At each upper corner of a serving robot's arch, an upright box tube meets a sloping one, and this piece joins them and lets leads with USB plugs pass from one to the other. Both tubes measure 28 x 96 mm outside, with corners rounded by 1 mm, and 22 x 90 inside; their axes meet at a turn of 56 degrees, and each tube ends 13.8 mm short of the crossing point. Screws come through 4.5 mm holes in the middle of the narrow faces, 8 mm from the upright tube's end and 14 mm from the sloping one's. The corner carries about 20 N of the head's weight and half of a 120 N sideways push at the head, since a harder one tips the laden robot; it stays in sight, and 300 are made a year.

Tube ends 13.8 mm from the crossing give a middle radius of 26 mm, tighter than the tube is thick. Bending the tube that far would buckle it, so I mill a corner from 6061-T6.

The visible part has the tube's outside measures, 28 x 96 mm, swept through 56 degrees, so its faces run on without a step. Its long edges are rounded by 1 mm, as the tubes' are: left sharp, they would stand 0.4 mm proud of the tubes' corners. A plug 30 mm long enters each tube. It measures 21.6 x 89.8 mm, for 0.2 and 0.1 mm of play a side, and has a 1 mm chamfer to start it.

For the leads, a way of 15 x 60 mm is milled in from each end, and the two meet at the bend. In the plugs they leave walls of 3.3 mm on the wide sides and 14.9 on the narrow ones. The thinnest wall is at the outside of the bend, where the corner between the two ways comes within 2.1 mm of the surface. The M4 threads, 9 mm deep, lie in the thick walls and don't break through into the leads.

CAD program (OpenSCAD, mm):

```openscad
// Knee. Joins post and shoulder. Two milled ways meet inside it, for the cables.
//
// The origin is the bend's centre, level with the upright tube's end and 26 mm from its axis; z is up.

$fn = 96;
eps = 0.01;

PITCH = 0.7;  // of M4
KNEE_SCREW_THREAD = 9;  // tapped depth
POST_T = 28;
POST_W = 96;
POST_R = 1;  // of the tubes' corners, which the knee's long edges carry on
SLOPE = 34;  // of the shoulders
KNEE_ANGLE = 90 - SLOPE;
KNEE_R = 40;
KNEE_MID = KNEE_R - POST_T / 2;
KNEE_SCREW = 8;
SHOULDER_SCREW = 14;
// milled to suit the batch of tube, with 0.2 and 0.1 of play a side
SPIGOT_T = 21.6;
SPIGOT_W = 89.8;
SPIGOT_R = 2;
SPIGOT_LEAD = 1;
KNEE_SPIGOT = 30;
KNEE_WAY = [15, 60];
KNEE_WAY_R = 7;
KNEE_WAY_DEPTH = KNEE_SPIGOT + (KNEE_MID + KNEE_WAY[0] / 2) * tan(KNEE_ANGLE / 2);

module rounded_rectangle(size, r) {
    offset(r = r) offset(delta = -r) square(size, center = true);
}

// A blind hole down from z = 0 with its drill point; a thread is drawn at its major diameter.
module drilled(d, depth, thread, thread_depth) {
    rotate_extrude()
        polygon([
            [0, eps], [thread / 2, eps], [thread / 2, -thread_depth],
            [d / 2, -thread_depth], [d / 2, -depth], [0, -depth - 0.3 * d]
        ]);
}

module tapped(m, depth) {
    drilled(m - PITCH, depth + 4 * PITCH, m, depth);
}

// The knee's two ends, with z out along each spigot
module post_end() {
    mirror([0, 0, 1]) translate([KNEE_MID, 0, 0]) children();
}

module shoulder_end() {
    rotate([0, -KNEE_ANGLE, 0]) translate([KNEE_MID, 0, 0]) children();
}

// Rooted slightly in the bend, with a chamfered lead at the tip
module spigot(length) {
    hull()
        for (x = [-1, 1], y = [-1, 1])
            translate([x * (SPIGOT_T / 2 - SPIGOT_R), y * (SPIGOT_W / 2 - SPIGOT_R), -eps]) {
                cylinder(r = SPIGOT_R, h = length - SPIGOT_LEAD + eps);
                cylinder(r = SPIGOT_R - SPIGOT_LEAD, h = length + eps);
            }
}

module way() {
    translate([0, 0, KNEE_SPIGOT - KNEE_WAY_DEPTH])
        linear_extrude(height = KNEE_WAY_DEPTH + eps)
            rounded_rectangle(KNEE_WAY, KNEE_WAY_R);
}

module screw_holes(screw) {
    for (side = [-1, 1])
        translate([0, side * SPIGOT_W / 2, screw])
            rotate([-90 * side, 0, 0])
                tapped(4, KNEE_SCREW_THREAD);
}

module bend() {
    rotate([90, 0, 0])
        rotate_extrude(angle = KNEE_ANGLE, $fn = 360)
            translate([KNEE_MID, 0])
                rounded_rectangle([POST_T, POST_W], POST_R);
}

module knee() {
    difference() {
        union() {
            bend();
            post_end() spigot(KNEE_SPIGOT);
            shoulder_end() spigot(KNEE_SPIGOT);
        }
        post_end() {
            way();
            screw_holes(KNEE_SCREW);
        }
        shoulder_end() {
            way();
            screw_holes(SHOULDER_SCREW);
        }
    }
}

knee();
```
